Inside a small humanoid's chest, one piece is to carry the computer and the servo that turns the head. It stands on a metal chassis with a floor and a back wall. 5,000 a year.

Datum: middle of the shoulder axis, x to the left, y to the back, z up.
- Floor: top at z = -41, M2 threads at x = ±14, y = -5.5.
- Back wall: front face at y = 37.5, with M2 screws coming through it at x = ±6, z = 1.5.
- Shoulder servos with their holders: from x = ±21.8 (screw heads) outward, within z = ±11.5. The servos end in front at y = -10.5. Each holder's inner cheek, 1.5 mm thick from x = ±23.4 outward, reaches y = -11.3 with two prongs, at z = 5.2 to 11.5 and -11.5 to -5.2.
- Computer: 85 x 56 mm, upright, rear face at y = -15.3; M2.5 holes at x = -41.5 and 16.5, z = -34 and 15.
- Head servo: axis at x = 0, y = 3; body 12.4 x 24 mm from y = -3 to 21, hanging 20 mm below its lugs. The lugs rest at z = 8, with M2 screws at y = -6.2 and 24.2.
- A camera ribbon and a sound lead run from behind to the computer's lower edge.
- Servo torque: 0.4 N m about z.

The computer wants an upright wall in front of the shoulder servos, and the head servo a level shelf between them. One strip of 1.5 mm 5052-H32 gives both, stamped and bent three times: foot, wall, deck and a tail that hangs down at the back wall.

The wall's rear face lies at y = -11.3, right at the servos' holders. Four pressed-in standoffs hold the computer 2.5 mm off its front. The upper two sit at z = 15, above the deck, so the wall rises on both sides of a 25 mm gap from which the 22 mm deck bends back.

The deck is fixed at both ends, so the head's torque doesn't rest on the wall's bend alone. Its window is 0.4 mm larger than the servo's body. The lug screws and the tail's screws enter extruded collars with 2.5 mm of thread. A 47 x 24 mm window in the wall passes the ribbon and the lead.

With a plain window the wall would touch the upper prong of the right servo's holder, with no gap for the bends' tolerance. So the window has a slot 4 mm wide, centred on x = -24.2, from its top edge up to z = 12.5. It clears the prong by at least 1 mm all round and leaves 6.3 mm of wall above it. The nearest thing behind the wall is then the servo's front, 0.8 mm away.

The part in build123d (millimetres):

```python
"""Bridge."""

import math
from dataclasses import dataclass
from build123d import *

ADD = Mode.ADD
CUT = Mode.SUBTRACT
X = Vector(1, 0, 0)
Y = Vector(0, 1, 0)
SHEET, BEND_R = 1.5, 1.5
M2 = 2.0
CLEAR = 2.2
COLLAR_D, COLLAR = M2 + SHEET, 1  # an extruded collar gives the sheet 2.5 of thread
PEG_D = 2
PEG_HIGH = 0.7
SINK_CONE = 4.4
CRADLE_OUT = 37.5  # from the shoulder axis to the back wall, and from the hip axis, HIP_DROP below it, up to the floor's underside
HIP_DROP = 80
NECK_Y = 3
FLOOR_Z = CRADLE_OUT - HIP_DROP
BRIDGE_Y, DECK_Z, DECK_HALF = -11.3, 8, 11
BRIDGE_FEET, DECK_SCREWS = [(-14, -5.5), (14, -5.5)], [(-6, 1.5), (6, 1.5)]
PI_HOLES = [(x, z) for x in (-41.5, 16.5) for z in (-34, 15)]
STANDOFF_D = 4.2
MICRO_SIZE = (12.4, 24)
MICRO_NOSE = 6
MICRO_LUGS = (-9.2, 21.2)


def point(axis, u, v, w):
    """The point (u, v) of the plane that stands at w on an axis."""
    return Vector({"x": (w, u, v), "y": (u, w, v), "z": (u, v, w)}[axis])


def sketch(points, axis="z", w=0):
    """A face through corners (u, v) or (u, v, radius)."""
    spots, turns = [point(axis, *p[:2], w) for p in points], []
    for k, here in enumerate(spots):
        back, on = (spots[k - 1] - here).normalized(), (spots[(k + 1) % len(spots)] - here).normalized()
        r, half = (points[k][2] if len(points[k]) > 2 else 0), math.radians(back.get_angle(on)) / 2
        run = r / math.tan(half)
        turns.append((here + back * run, here + (back + on).normalized() * (r / math.sin(half) - r) if r else None, here + on * run))
    edges = []
    for (start, middle, end), following in zip(turns, turns[1:] + turns[:1]):
        if middle is not None:
            edges.append(Edge.make_three_point_arc(start, middle, end))
        if (following[0] - end).length > 1e-5:
            edges.append(Edge.make_line(end, following[0]))
    return Face(Wire(edges))


def box(u0, u1, v0, v1, r=0):
    return [(u0, v0, r), (u1, v0, r), (u1, v1, r), (u0, v1, r)]


def centred(u, v, wide, high, r=0):
    return box(u - wide / 2, u + wide / 2, v - high / 2, v + high / 2, r)


def flipped(points, side=-1):
    return [(side * p[0], *p[1:]) for p in points][::side]


def both(half):
    """A symmetric outline from its right half."""
    return half + flipped(half)


@dataclass
class Panel:
    """A flat of a sheet piece. holes: (x, y, d); taps: (x, y), M2 in collars on its top, or down; sinks: (x, y), countersunk from below;
    shears: (x, y, way), half-shears that stand out of its top (1) or its underside (-1)."""
    outline: list
    holes: tuple = ()
    taps: tuple = ()
    windows: tuple = ()
    flanges: tuple = ()
    down: bool = False
    sinks: tuple = ()
    shears: tuple = ()


@dataclass
class Flange:
    """A bend at the edge whose middle is at, and which faces way (90 is +y). The panel's y runs on from the end of the bend."""
    at: tuple
    way: float
    width: float
    angle: float
    panel: Panel
    radius: float = BEND_R

    @property
    def root(self):
        return Pos(*self.at) * Rot(0, 0, self.way - 90)

    @property
    def centre(self):
        return SHEET + self.radius if self.angle > 0 else -self.radius

    @property
    def bent(self):
        return self.root * Pos(0, 0, self.centre) * Rot(self.angle, 0, 0) * Pos(0, 0, -self.centre)


def fold(panel, place):
    """Extrudes a panel, pierces it, and sweeps each bend on to the next panel."""
    bores = [Wire.make_circle(d / 2, Plane((x, y, 0))) for x, y, d in [*panel.holes, *sized(panel.taps, M2), *sized(panel.sinks, CLEAR)]]
    flat = Face(sketch(panel.outline).outer_wire(), bores + [sketch(w).outer_wire() for w in panel.windows])
    extrude(flat.moved(place), amount=SHEET, dir=Plane(place).z_dir)
    for x, y in panel.taps:
        collar = Face(Wire.make_circle(COLLAR_D / 2), [Wire.make_circle(M2 / 2)])
        extrude(collar.moved(place * Pos(x, y, -COLLAR if panel.down else SHEET)), amount=COLLAR, dir=Plane(place).z_dir)
    for x, y in panel.sinks:
        add(Solid.make_cone(SINK_CONE / 2, CLEAR / 2, (SINK_CONE - CLEAR) / 2, Plane(place * Pos(x, y))), mode=CUT)
    for x, y, way in panel.shears:
        for z, mode in ((SHEET, ADD), (0, CUT)) if way > 0 else ((-PEG_HIGH, ADD), (SHEET - PEG_HIGH, CUT)):
            add(Solid.make_cylinder(PEG_D / 2, PEG_HIGH, Plane(place * Pos(x, y, z))), mode=mode)
    for f in panel.flanges:
        edge = sketch(box(-f.width / 2, f.width / 2, 0, SHEET), "y").moved(place * f.root)
        revolve(edge, Axis((0, 0, f.centre), (math.copysign(1, f.angle), 0, 0)).located(place * f.root), abs(f.angle))
        fold(f.panel, place * f.bent)


def seat(origin, along, up):
    return Location(Plane(origin, x_dir=along, z_dir=up))


def sized(spots, d):
    return [(*s, d) for s in spots]


BEND = SHEET + BEND_R  # what a square bend takes from each outside face


def bridge_sheet():
    """Front wall and deck of the chassis: it carries the computer and the head servo."""
    foot, deck, start = FLOOR_Z + SHEET + BEND, DECK_Z - BEND, BRIDGE_Y + BEND_R
    left, high = PI_HOLES[0][0] - 4, PI_HOLES[-1][1] + 3.8
    gap, run = DECK_HALF + 1.5, CRADLE_OUT - BEND - start
    outline = [(-22, foot), (22, foot), (22, high, 2), (gap, high, 2), (gap, deck, 0.7), (-gap, deck, 0.7), (-gap, high, 2), (left, high, 2),
               (left, foot + 0.5, 2), (-22, foot + 0.5)]
    tail = Panel(both([(DECK_HALF, 0), (DECK_HALF, 7.5, 2)]), taps=[(x, deck - z) for x, z in DECK_SCREWS], down=True)
    window = centred(0, NECK_Y - MICRO_NOSE + MICRO_SIZE[1] / 2 - start, MICRO_SIZE[0] + 0.4, MICRO_SIZE[1] + 0.4, 0.8)
    top = Panel(box(-DECK_HALF, DECK_HALF, 0, run), taps=[(0, NECK_Y + y - start) for y in MICRO_LUGS], windows=[window],
                flanges=[Flange((0, run), 90, 2 * DECK_HALF, -90, tail)], down=True)
    sole = Panel(both([(22, 0), (22, 7.3, 2)]), [(x, y - start, CLEAR) for x, y in BRIDGE_FEET])
    flanges = [Flange((0, foot), 270, 44, -90, sole), Flange((0, deck), 90, 2 * DECK_HALF, -90, top)]
    way = box(-34, 13, -29, -5, 4)  # passes the camera's ribbon and the sound lead
    slot = [(-22.2, -5), (-22.2, 12.5, 1), (-26.2, 12.5, 1), (-26.2, -5)]  # clears the upper prong of the right shoulder servo's holder
    return Panel(outline, sized(PI_HOLES, STANDOFF_D), windows=[way[:3] + slot + way[3:]], flanges=flanges), seat((0, BRIDGE_Y, 0), X, -Y)


sheet = bridge_sheet()

with BuildPart() as p:
    fold(*sheet)

result = p.part
```
